- Single fastener that holds the top of a 9 kg steel cowl on a tow tractor; the cowl's foot stands on pegs.
- Datum: front face of the cowl's tab.
- Tab: 2 mm thick, with an 11 mm hole, wide because the welded cowl varies.
- Behind it: a 4 mm frame plate with a 9 mm hole, then an M8 weld nut 6.5 mm high.
- Must cover the tab's hole wherever the cowl lands.
- Withstands a 100 N tug on the cowl.
- Opened at every service with an ordinary screwdriver, and often by hand once loose.
- Humid greenhouse air; the finish around it is paint.
- Quantity: 60 a year.

A screw that is opened often and scratched by a tool cannot rely on a coating, so it is turned from 303 stainless, which also machines easily.

The M8 shank is 14 mm long. Tab, plate and nut add up to 12.5 mm, so it fills the nut and stands out by 1.5 mm. A 6.2 mm relief over the first 2 mm under the head lets the head pull down flat; 100 N on that section is only 3 MPa.

The head is 20 mm across. The 6.2 mm neck can sit 2.4 mm off centre in the 11 mm hole, whose far edge is then 7.9 mm from the screw's axis. The head's flat underside reaches 9.5 mm, so it still bears all round. At 8 mm high it can be spun with the fingers. A slot 1.5 mm wide and 2 mm deep takes the screwdriver.

The model, in CadQuery:

```python
"""Cowl lock."""

import cadquery as cq

# (radius, z), with the relief under the head
lock_profile = [
    (0, -14), (3.1, -14), (4, -13.1), (4, -2), (3.1, -2), (3.1, 0),
    (9.5, 0), (10, 0.5), (10, 7), (9, 8), (0, 8),
]

lock = cq.Workplane("XZ").polyline(lock_profile).close().revolve(360, (0, 0, 0), (0, 1, 0))

# screwdriver slot
slot = cq.Workplane("XY", origin=(0, 0, 6)).rect(1.5, 20).extrude(2)
lock = lock.cut(slot)

result = lock
```
